A chiller's bath is closed by a loose round lid, which the user lifts off with one hand to fill the bath or put in a flask. Please design the lid's handle.

Datum: centre of the lid's upper face. The face is flat to a radius of 77 mm, and the lid is 2.5 mm thick there. It has two 3.2 mm screw holes, 47 mm to each side of the centre, open from below. The lid weighs about 60 g and only rests on its seal, so the handle lifts little more than that. The chiller's height limit leaves 101 mm above the lid.

Fingers must fit under the handle. Coolant with glycol or ethanol will drip on it, and it is wiped with 70% ethanol. No screw should show from above. One goes on each of 1,500 chillers a year.

With lid and handle at about 70 g, the pull is 0.07 × 9.8 = 0.7 N. The hand sets the size, not the load.

The handle is an arch 104 mm long and 29 high. The opening beneath is about 80 mm wide at the lid and 25.5 high, room for several fingers. The grip is 20 mm wide at the feet and about 17 at the crown, with its upper edges rounded to 1.5 mm. The edges beneath, where the fingers lift, stay square, which does not hurt at 0.7 N.

It is injection moulded in PP, which withstands glycol and ethanol. Solid feet 12 mm long would cool slowly and sink, so the arch is cored from below to walls of about 2.5 mm. The sides lean in by 3°, so it leaves the mould easily.

Inside each foot a boss stands over the lid's hole. Its 2.3 mm hole is 7.5 mm deep and closed above, so the screws come from under the lid and stay out of sight.

The part in FreeCAD (millimetres):

```python
"""Handle."""

import math

import FreeCAD as App
import Part
from FreeCAD import Vector

SMALL_PILOT = 2.3
LID_WALL = 2.5
HANDLE, HANDLE_WIDTH, HANDLE_FOOT, HANDLE_CROWN = (52, 29), 20, 12, 3.5  # half span and rise
HANDLE_SCREWS = [(x, 0) for x in (-47, 47)]


def arch(inset, crown, width):
    """A solid arch that lies inset within the handle's span and crown below its top."""
    span, rise = HANDLE
    y = -HANDLE_WIDTH
    ellipse = Part.Ellipse(Vector(span - inset, y, -2), Vector(0, y, rise - crown), Vector(0, y, -2))
    body = Part.Face(Part.Wire([ellipse.toShape()])).extrude(Vector(0, 2 * HANDLE_WIDTH, 0))

    x, height = -1.5 * span, rise + 1
    foot = width / 2
    top = foot - height * math.tan(math.radians(3))
    profile = Part.makePolygon([
        Vector(x, -foot, 0),
        Vector(x, foot, 0),
        Vector(x, top, height),
        Vector(x, -top, height),
        Vector(x, -foot, 0),
    ])
    return body.common(Part.Face(profile).extrude(Vector(3 * span, 0, 0)))


handle = arch(0, 0, HANDLE_WIDTH)
handle = handle.makeFillet(1.5, [e for e in handle.Edges if e.CenterOfMass.z > 1])
handle = handle.cut(arch(HANDLE_FOOT, HANDLE_CROWN, 1.5 * HANDLE_WIDTH))
handle = handle.cut(arch(LID_WALL, LID_WALL, HANDLE_WIDTH - 2 * LID_WALL))  # cored out from below
bosses = [Part.makeCone(2.7, 3, 16, Vector(x, y, 0)).common(arch(1, 1, HANDLE_WIDTH)) for x, y in HANDLE_SCREWS]
handle = handle.multiFuse(bosses).removeSplitter()
for x, y in HANDLE_SCREWS:
    handle = handle.cut(Part.makeCylinder(SMALL_PILOT / 2, 7.5, Vector(x, y, 0)))

result = handle
Part.show(result)
```
